This is the lower half of a pocket quadcopter's body; 200,000 are needed a year. Datum: midway between the four arm pivots, z up from the floor, nose toward -y. The upper half meets it at z 15.8. Arms turn about (±14.5, ±17), each with a 3.1 mm bore and a 6.2 mm eye from z 12.6 to 15.8, over a 3 x 1 mm O-ring squeezed to 0.82 mm. At each pivot a 1.4 x 5 mm self-tapping screw from above draws the upper half's cheek, which covers the eye, down on this part. Two 0.15 mm pips on each eye click into the cheek, open and folded, and press the eye down by their height while the arm turns between. Two 0.4 mm motor leads run round each pivot in the top of the eye and on into the hull. The arms' 4.2 mm beams stand open 37.3° from the cross line and fold inward 118° in front, 125° behind; both ends need stops. A finger may push an open arm further open with 20 N, 13.2 mm from its pivot. A circuit board with 1.3 mm holes at (0, -13.9) and (0, 13.3) has its underside at z 15.6, above a 14 x 21 x 6.5 mm cell. A foam pad on the cell presses the board up against the upper half. A switch knob shows at the left flank, a socket at the tail. Under the nose, a face leaning 22° takes a 5.9 mm lens seat and 3.4 mm hole.

The shape is a thin shell full of small upright features, so I mould it in ABS with 1 mm walls and let nearly everything draw upward. Only the lens seat needs a slide.

Each pivot is a hollow 3 mm post in a tray whose floor lies at z 11.8, which leaves the O-ring its 0.82 mm. Three short pads round the ring back the eye if the arm is forced, and the ring can bulge between them.

The open stop is the end of the tray's wall. It meets the beam about 3.3 mm from the pivot, so 20 N becomes 20 x 13.2 / 3.3 = 80 N. That wall therefore follows the eye closely and is thick at the corner. A 0.6 mm tongue on it, and the post's end at z 16.6, reach into the upper half so that it shares the load.

The windows for beams, switch and socket have edges leaning 3°, where core shuts on cavity. Pegs of 1.2 mm locate the board, and the ribs stop 0.2 mm below it.

The model, in build123d:

```python
"""Lower shell."""

import functools
import math
from bisect import bisect
from build123d import *

FRONT, REAR = -1, 1
ROTOR_X, ROTOR_Y = 25, 25
PIVOT_X, PIVOT_Y = 14.5, 17
ARM_ANGLE = math.degrees(math.atan2(ROTOR_Y - PIVOT_Y, ROTOR_X - PIVOT_X))
FOLD = {FRONT: 118, REAR: 125}
CORNERS = {"front left": (1, FRONT, 38), "front right": (-1, FRONT, 137.5), "rear left": (1, REAR, 128.5), "rear right": (-1, REAR, 50)}
WALL = 1
WALL_SLANT = 0.35  # keeps the wall's thickness where nose and tail slope
DRAFT = 1
SHUT_OFF = 3  # lean of the windows' edges, where the mould's core shuts on its cavity
SEAM = 15.8  # the shells shut here, rim on rim
NOSE, TAIL = -26.7, 23
BELLY = 5.5  # flat under the cell
HULL_Y = (-23, -17, -9, 0, 9, 16, 20)
HALF_WIDTH = (8.0, 11.5, 11.9, 11.1, 10.1, 8.9, 6.5)
CROWN = (20.5, 22.9, 24.3, 23.9, 22.7, 21.1, 19.4)
KEEL = (8.3, 5.3, 5.0, 5.0, 5.2, 6.8, 9.6)
CROWN_FULLNESS = (2.0, 2.0, 1.9, 1.9, 2.0, 2.0, 2.0)  # 2 is an ellipse, 6 nearly square
KEEL_FULLNESS = (2.7, 3.1, 5, 6, 6, 5, 3.8)
UPPER_CREASE = (44, 44, 41, 30, 22.5, 22, 26)  # degrees round the section from the crown
LOWER_CREASE = (72, 72, 70, 58, 45, 42, 49)
UPPER_SCOOP = (0, 0, 0.12, 0.33, 0.35, 0.25, 0.12)  # depth of the hollow below each crease
LOWER_SCOOP = (0, 0, 0, 0.18, 0.3, 0.22, 0.1)
FLANK_EXTRA = (0.6, 0.1, 0, 0, 0, 0.05, 0.8)  # thicker wall at nose and tail, where the lugs lever on it
HULL_LEAN = 0.018  # draft of the flanks at the seam
LUG_ANGLE = 35
LUG_WIDTH, LUG_OUT, LUG_IN = 8.4, 4.3, 11
LUG_SHIFT = 0.2  # toward the closed side
LUG_FOLD_R, LUG_WALL_R = 4, 2.6  # corners on the open and on the closed side
TRAY_FLOOR, TRAY_EDGE_R = 11.8, 0.8
TRAY_BORE, TRAY_INSIDE_R = 6.4, 0.4  # the closed wall follows the eye, which makes it thick at the open stop
TONGUE_H = 0.6
TONGUE_START = 0.2
TONGUE_SKIRT = 0.6
ROOT_WALL = {FRONT: ((12.5, -9.5), (10.9, -22)), REAR: ((10.9, 8), (8, 21))}  # the hull's wall runs on through each lug's root
GATE_ANGLE = {FRONT: 105, REAR: 99}  # how far round the post the leads run before they leave it for the hull
GATE_WIDTH, GATE_REACH, GATE_SILL = 1.2, 8, {FRONT: 14.5, REAR: 15.2}
LEDGE = (9.8, 11.2, -19, -12.5)  # from x, to x, from y, to y: stiffens the hull under each front gate
FORK_R = 8  # how far out the fork is opened for the beam
POST_D, POST_TOP = 3, 16.6  # the screw draws the cheek down on the post's end
STOP_BEVEL, STOP_FLARE = 0.1, 30  # width at the floor and angle of the bevel on the open stop's outer corner
DIAGONAL = math.degrees(math.atan2(PIVOT_Y, PIVOT_X)) - LUG_ANGLE  # the line from the middle through a pivot, to its lug
SHRINK_PLAY = 0.1  # each way along that line, for posts and tongues: the shells may shrink unlike and still close
RING_CORD, RING_SQUEEZE = 1, 0.18  # the O-ring under each eye is the pivot's spring
KERB_BORE, KERB_D, KERB_TOP = 5.5, 6.6, 12.3  # backs the eye if the arm is forced
KERB_PADS, KERB_ARC = 3, 30  # the kerb is open between its pads, where the O-ring bulges while the pips ride
SCREW_D = 1.4
PILOT_D = 1.15
LEAD_IN = 0.2
CHIN_Y, CHIN_Z, CHIN_TILT = -21.2, 5.7, 22
CHIN_D, CHIN_LENGTH, CHIN_HOOD = 6.6, 4, 4
CHIN_FACE = 1.4  # front wall
CHIN_BORE = 3.4
CHIN_BOX = (3.7, -19.9, -14.6, 3.1)  # half width, from y, to y, underside
CHIN_EARS = (4.9, -18.4, -17, 3.6)
CHIN_ROOF = 10
BLANK_D = 5.7
ARM_PARTING = 15.1
ARM_BOTTOM = 12.1
BEAM_WIDTH = 4.2
EYE_BOTTOM = TRAY_FLOOR + RING_CORD - RING_SQUEEZE
LEAD_D = 0.4
BOARD_Z = 15.6
BOARD_REST = BOARD_Z - 0.2  # the cell's pad holds the board up against the upper shell, clear of the lower one's ribs
PEGS = ((0, -13.9), (0, 13.3))
PILLAR_D = 2
PEG_D = 1.2
PEG_H = 2.3
RIB_Y, RIB_X, RIB_T = (-8, 9.6), 7.7, 1
SWITCH_AT, SWITCH_ANGLE = (7.1, 3.1), 8
SLOT_LENGTH, SLOT_BOTTOM = 3.7, 14
SOCKET_SIZE = (4.25, 5.5, 3.5)
SOCKET_PIN_Y = 17.35
SILL_Y = 19.4
CHIN_AXIS = Vector(0, -1, 0).rotate(Axis.X, CHIN_TILT)
CHIN_PLANE = Plane((0, CHIN_Y, CHIN_Z), x_dir=(1, 0, 0), z_dir=CHIN_AXIS)


def faired(values, y):
    """The value at y on a fair curve through one value for each hull station."""
    rates = [(b - a) / (q - p) for a, b, p, q in zip(values, values[1:], HULL_Y, HULL_Y[1:])]
    slopes = [rates[0], *((a + b) / 2 for a, b in zip(rates, rates[1:])), rates[-1]]
    if not HULL_Y[0] < y < HULL_Y[-1]:
        k = 0 if y < 0 else -1
        return values[k] + slopes[k] * (y - HULL_Y[k])
    k = bisect(HULL_Y, y) - 1
    step = HULL_Y[k + 1] - HULL_Y[k]
    t = (y - HULL_Y[k]) / step
    return (1 - t) ** 2 * ((1 + 2 * t) * values[k] + t * step * slopes[k]) + t * t * ((3 - 2 * t) * values[k + 1] - (1 - t) * step * slopes[k + 1])


def hull_section(turn, way, wall):
    """The section of the back (way 1) or the belly (way -1); turn runs from 0 at the nose to 180 at the tail."""
    middle, half = (NOSE + TAIL) / 2, (TAIL - NOSE) / 2
    y, closing = middle - (half - wall) * math.cos(math.radians(turn)), math.sin(math.radians(turn))
    slanted = wall * (1 + WALL_SLANT * (1 - closing**2))
    size = lambda values: (faired([v / math.sqrt(1 - ((at - middle) / half) ** 2) for v, at in zip(values, HULL_Y)], y) - slanted) * closing
    width, height = size([half_width - extra * wall for half_width, extra in zip(HALF_WIDTH, FLANK_EXTRA)]), size([abs(z - SEAM) for z in (CROWN if way > 0 else KEEL)])
    n = faired(CROWN_FULLNESS if way > 0 else KEEL_FULLNESS, y)

    def point(angle, scoop=0.0):
        s, c = math.sin(math.radians(angle)), math.cos(math.radians(angle))
        r = (abs(s) ** n + abs(c) ** n) ** (-1 / n)
        return Vector((width - HULL_LEAN * height * r * c - scoop) * r * s, y, SEAM + way * (height - scoop) * r * c)

    if way < 0:
        edges = [Edge.make_spline([point(a) for a in range(-100, 101, 10)], parameters=list(range(21)))]
    else:
        upper, lower = faired(UPPER_CREASE, y), faired(LOWER_CREASE, y)
        edges = [Edge.make_spline([point(upper * k / 3) for k in range(-3, 4)], parameters=list(range(7)))]
        for start, stop, depths in ((upper, lower, UPPER_SCOOP), (lower, 100, LOWER_SCOOP)):
            depth = max(faired(depths, y), 0)
            for side in (1, -1):
                hollow = [point(side * (start + (stop - start) * k / 6), depth * 6.75 * k / 6 * (1 - k / 6) ** 2) for k in range(7)]
                edges.append(Edge.make_spline(hollow[::side], parameters=list(range(7))))
        edges = [edges[k] for k in (4, 2, 0, 1, 3)]
    return Wire([*edges, Edge.make_line(point(100), point(-100))])


@functools.cache
def hull(way, wall=0.0):
    """The back or the belly as one solid, reaching a little past the seam; with a wall, the room inside it."""
    return Solid.make_loft([hull_section(3 + 174 * k / 24, way, wall) for k in range(25)])


def on_lugs(front, rear=None):
    """Four copies of a shape drawn about a pivot, x along the lug and y toward its closed side."""
    left = [front.mirror(Plane.XZ).moved(Location((PIVOT_X, -PIVOT_Y, 0), -LUG_ANGLE)), (rear or front).moved(Location((PIVOT_X, PIVOT_Y, 0), LUG_ANGLE))]
    return left + [shape.mirror(Plane.YZ) for shape in left]


def lug_plan(wall=0.0):
    with BuildSketch() as plan:
        with Locations((LUG_OUT - wall, LUG_SHIFT)):
            Rectangle(LUG_OUT + LUG_IN, LUG_WIDTH - 2 * wall, align=(Align.MAX, Align.CENTER))
        fillet(plan.vertices().group_by(Axis.X)[-1].sort_by(Axis.Y)[0], LUG_FOLD_R - wall)
        fillet(plan.vertices().group_by(Axis.Y)[-1].sort_by(Axis.X)[-1], LUG_WALL_R - wall)
    return plan.sketch


def lug(start, stop, edge_r, wall=0.0):
    """A cheek or a tray from its open face to its closed one; with a wall, the room inside it."""
    with BuildPart() as part:
        extrude(Plane.XY.offset(start) * lug_plan(wall), amount=stop - start, taper=DRAFT)
        closed = part.faces().sort_by(Axis.Z)[-1 if stop > start else 0]
        fillet(closed.edges().sort_by(Axis.X)[1:], edge_r)
    return part.part


def block(x0, x1, y0, y1, start, stop, draft=DRAFT):
    """A rectangular prism that narrows from start to stop."""
    with BuildPart() as part:
        with BuildSketch(Plane.XY.offset(start)):
            with BuildLine():
                Polyline((x0, y0), (x1, y0), (x1, y1), (x0, y1), close=True)
            make_face()
        extrude(amount=abs(stop - start), dir=(0, 0, stop - start), taper=draft)
    return part.part


def turned(*profile):
    """A solid of revolution about z from (diameter, z) pairs."""
    with BuildPart() as part:
        with BuildSketch(Plane.XZ):
            with BuildLine():
                Polyline(*[(d / 2, z) for d, z in profile], close=True)
            make_face()
        revolve(axis=Axis.Z)
    return part.part


def taper(length, angle=DRAFT):
    """What the draft takes off a diameter over a length."""
    return 2 * length * math.tan(math.radians(angle))


POST_NECK_D = POST_D - taper(SEAM - EYE_BOTTOM, 0.6)
EYE_ROOM_D = TRAY_BORE + taper(SEAM - TRAY_FLOOR)
LEAD_R = POST_D / 2 + LEAD_D * 0.75  # the leads hug the post, one above the other
OPENED = ARM_ANGLE - LUG_ANGLE  # the open arm's angle to its lug
PIVOTS = [(side * PIVOT_X, end * PIVOT_Y) for side, end, _ in CORNERS.values()]


def root_walls(start, stop):
    """All that lies inside the lugs' roots, narrowing from start to stop."""
    left = [*ROOT_WALL[FRONT][::-1], *ROOT_WALL[REAR]]
    with BuildPart() as part:
        with BuildSketch(Plane.XY.offset(start)):
            Polygon(*left, *[(-x, y) for x, y in left[::-1]], align=None)
        extrude(amount=stop - start, taper=DRAFT)
    return part.part


def tongue(play=0.0):
    """Stands on the wall behind the open stop, so that cheek and tray share its load; with play, its pocket in the cheek."""
    outward = Vector(SHRINK_PLAY if play else 0, 0).rotate(Axis.Z, DIAGONAL)
    with BuildPart() as part:
        with BuildSketch(Plane.XY.offset(SEAM)):
            with Locations(Vector(TONGUE_START - play, BEAM_WIDTH / 2 + LEAD_IN - play) - outward):
                Rectangle(LUG_OUT, LUG_OUT, align=Align.MIN)
            with Locations(outward):
                add(lug_plan(TONGUE_SKIRT - play), mode=Mode.INTERSECT)
            with Locations(-outward):
                Circle(EYE_ROOM_D / 2 - play, mode=Mode.SUBTRACT)
        extrude(amount=TONGUE_H + 2 * play)
        if not play:
            chamfer(part.faces().sort_by(Axis.Z)[-1].edges(), LEAD_IN * 0.75)
    return part.part


def gate(end, start, stop, near):
    """The leads' way through the hull's wall, along a tangent to the post."""
    way = block(LEAD_R - GATE_WIDTH / 2, LEAD_R + GATE_WIDTH / 2, near, GATE_REACH, start, stop)
    floor = way.faces().sort_by(Axis.Z)[0 if stop < start else -1]
    return way.fillet(0.3, floor.edges().filter_by(Axis.Y)).rotate(Axis.Z, GATE_ANGLE[end] + OPENED)


def board_ribs(start, stop):
    """Ribs from both flanks, under the board's edges."""
    half = (RIB_T + taper(abs(stop - start), 0.55)) / 2
    return [block(*sorted((side * RIB_X, side * 12)), y - half, y + half, start, stop, 0.55) for y in RIB_Y for side in (1, -1)]


def chin(wall=0.0):
    """The fairing under the nose; with a wall, the room inside it."""
    r = CHIN_D / 2 - wall
    flare = taper(CHIN_HOOD, 2 * DRAFT) / 2
    with BuildPart() as part:
        with BuildSketch(CHIN_PLANE.offset(-CHIN_FACE if wall else 0)):
            with BuildLine():
                ThreePointArc((-r, 0), (0, -r), (r, 0))
                Polyline((r, 0), (r + flare, CHIN_HOOD), (-r - flare, CHIN_HOOD), (-r, 0))
            make_face()
        extrude(amount=CHIN_FACE * bool(wall) - CHIN_LENGTH)
        half, y0, y1, underside = CHIN_BOX
        box = block(wall - half, half - wall, y0 + wall, y1 - wall, CHIN_ROOF + wall, underside + wall)
        add(box.fillet(0.3, box.edges().sort_by(Axis.Z)[:8]))
    return part.part


@functools.cache
def lower_skin():
    """The outside of the lower shell, reaching a little past the seam."""
    with BuildPart() as skin:
        add(hull(-1))
        split(bisect_by=Plane.XY.offset(BELLY))
        add(on_lugs(lug(SEAM + 0.3, TRAY_FLOOR - WALL, TRAY_EDGE_R)))
        add(chin())
        half, y0, y1, underside = CHIN_EARS
        ears = block(-half, half, y0, y1, CHIN_ROOF - 2, underside)
        add(ears.fillet(0.4, ears.edges().sort_by(Axis.Z)[:8]))
    return skin.part


def tray_room(top):
    """The room inside a tray."""
    r, fold_side = TRAY_BORE / 2, LUG_WIDTH / 2 - LUG_SHIFT - WALL
    with BuildPart() as room:
        with BuildSketch(Plane.XY.offset(TRAY_FLOOR)) as plan:
            with Locations((r, r)):
                Rectangle(r + LUG_IN, r + fold_side, align=Align.MAX)
            fillet(plan.vertices().group_by(Axis.X)[-1].sort_by(Axis.Y)[-1], r)
        extrude(amount=top - TRAY_FLOOR, taper=-DRAFT)
        fillet(room.faces().sort_by(Axis.Z)[0].edges().filter_by(Axis.X).sort_by(Axis.Y)[0], TRAY_INSIDE_R)
    return room.part


def kerb():
    """Round-ended pads about the O-ring: one behind the open eye, one behind the folded eye, and a third."""
    with BuildPart() as pads:
        with BuildSketch(Plane.XY.offset(TRAY_FLOOR)):
            with BuildLine(mode=Mode.PRIVATE):
                middle = CenterArc((0, 0), (KERB_D + KERB_BORE) / 4, -KERB_ARC / 2, KERB_ARC)
            with PolarLocations(0, KERB_PADS, start_angle=180):
                SlotArc(middle, (KERB_D - KERB_BORE) / 2)
        extrude(amount=KERB_TOP - TRAY_FLOOR)
    return pads.part


def fork_opening(end):
    """What the beam sweeps from open to folded. The open stop bears on the beam from top to bottom; the folded one leans, and meets its lower edge."""
    side, above = BEAM_WIDTH / 2, SEAM + 0.4
    at = lambda x, y, angle: tuple(Vector(x, y).rotate(Axis.Z, angle))[:2]
    folded = OPENED - FOLD[end]
    open_foot = side - taper(ARM_PARTING - TRAY_FLOOR) / 2
    folded_foot = side - (taper(ARM_PARTING - ARM_BOTTOM) + taper(ARM_BOTTOM - TRAY_FLOOR, SHUT_OFF)) / 2
    bevel = lambda x: at(x, open_foot + (x - LUG_OUT + STOP_BEVEL) * math.tan(math.radians(STOP_FLARE)), OPENED)
    mouth = [bevel(1), bevel(FORK_R), at(FORK_R, 0, OPENED - FOLD[end] / 2), at(FORK_R, -folded_foot, folded), at(1, -folded_foot, folded)]
    with BuildPart() as opening:
        with BuildSketch(Plane.XY.offset(TRAY_FLOOR)):
            Polygon(*mouth[::-1], align=None)
        extrude(amount=above - TRAY_FLOOR, taper=-SHUT_OFF)
        with BuildSketch(Plane.XY.offset(ARM_PARTING)) as stop:
            Rectangle(LUG_OUT + 0.5, side, rotation=OPENED, align=Align.MIN)
        extrude(amount=above - ARM_PARTING)
        extrude(stop.sketch, amount=TRAY_FLOOR - ARM_PARTING, taper=DRAFT)
    return opening.part


@functools.cache
def lower_room():
    """All that the core takes out of the lower shell."""
    above = SEAM + 0.4
    with BuildPart() as room:
        add(on_lugs(tray_room(above)))
        add(root_walls(TRAY_FLOOR - 1, above + 1), mode=Mode.SUBTRACT)
        add(hull(-1, WALL))
        split(bisect_by=Plane.XY.offset(BELLY + WALL))
        add(chin(WALL))
        ledge = block(*LEDGE, BELLY, GATE_SILL[FRONT] - 0.2)
        add([ledge, ledge.mirror(Plane.YZ)], mode=Mode.SUBTRACT)
        add(on_lugs(*[gate(end, above, GATE_SILL[end], 0) for end in (FRONT, REAR)]))
        add(on_lugs(fork_opening(FRONT), fork_opening(REAR)))
        with Locations(*PIVOTS):  # the eye's room in the root wall
            add(turned((0, TRAY_FLOOR), (TRAY_BORE, TRAY_FLOOR), (TRAY_BORE + taper(above - TRAY_FLOOR), above), (0, above)))
        slot_y = SWITCH_AT[1] + (HALF_WIDTH[3] - WALL - SWITCH_AT[0]) * math.tan(math.radians(SWITCH_ANGLE))
        add(block(SWITCH_AT[0], 12, slot_y - SLOT_LENGTH / 2, slot_y + SLOT_LENGTH / 2, above, SLOT_BOTTOM, SHUT_OFF))
        notch = SOCKET_SIZE[0] / 2 + 0.4  # for the charging plug
        sill = BOARD_REST - SOCKET_SIZE[2] - 0.15
        add(block(-HALF_WIDTH[-1], HALF_WIDTH[-1], SILL_Y, TAIL + 1, BELLY, sill), mode=Mode.SUBTRACT)  # a step that bridges the notch
        add(block(-notch, notch, SOCKET_PIN_Y, TAIL + 1, above, sill + 0.05, SHUT_OFF))
        with Locations(*PIVOTS):  # pivot posts with the screw's pilot
            under = TRAY_FLOOR - WALL / 2
            add(turned((0, under), (POST_D + 0.5, under), (POST_D + 0.5, TRAY_FLOOR), (POST_D, TRAY_FLOOR + 0.25),
                       (POST_D, EYE_BOTTOM), (POST_NECK_D, SEAM), (PILOT_D, SEAM), (PILOT_D - taper(SEAM - TRAY_FLOOR, 0.6), TRAY_FLOOR), (0, TRAY_FLOOR)), mode=Mode.SUBTRACT)
        add(on_lugs(kerb()), mode=Mode.SUBTRACT)
        with Locations(*PEGS):  # pillars under the board
            add(turned((0, 3), (PILLAR_D + taper(BOARD_REST - 3, 0.6), 3), (PILLAR_D, BOARD_REST), (0, BOARD_REST)), mode=Mode.SUBTRACT)
        add(board_ribs(BELLY, BOARD_REST), mode=Mode.SUBTRACT)
    return room.part


def along_chin(diameter, start, stop):
    """A circle on the chin's face, drawn straight ahead from start to stop."""
    with BuildPart() as part:
        with BuildSketch(Plane((0, CHIN_Y - start, CHIN_Z), x_dir=(1, 0, 0), z_dir=CHIN_AXIS)):
            Circle(diameter / 2)
        extrude(amount=stop - start, dir=(0, -1, 0))
    return part.part


def chin_seat(ahead=3):
    """The lens seat and its hole, formed by a slide."""
    return along_chin(BLANK_D + 0.2, 0, ahead).fuse(along_chin(CHIN_BORE, -CHIN_FACE - 0.3, 0))


def lower_tips():
    """The ends of the posts, the tongues and the pegs, which reach above the seam."""
    post = turned((PILOT_D, SEAM), (POST_NECK_D, SEAM), (POST_NECK_D, POST_TOP - LEAD_IN), (POST_NECK_D - LEAD_IN, POST_TOP), (SCREW_D, POST_TOP), (PILOT_D, POST_TOP - LEAD_IN))
    top = BOARD_REST + PEG_H
    peg = turned((0, BOARD_REST), (PEG_D, BOARD_REST), (PEG_D, top - 2 * LEAD_IN), (PEG_D - 2 * LEAD_IN, top), (0, top))
    return [post.moved(Location(at)) for at in PIVOTS] + on_lugs(tongue()) + [peg.moved(Location(at)) for at in PEGS]


with BuildPart() as shell:
    add(lower_skin())
    split(bisect_by=Plane.XY.offset(SEAM), keep=Keep.BOTTOM)
    add(lower_room(), mode=Mode.SUBTRACT)
    add(chin_seat(), mode=Mode.SUBTRACT)
    add(lower_tips())

result = shell.part
```
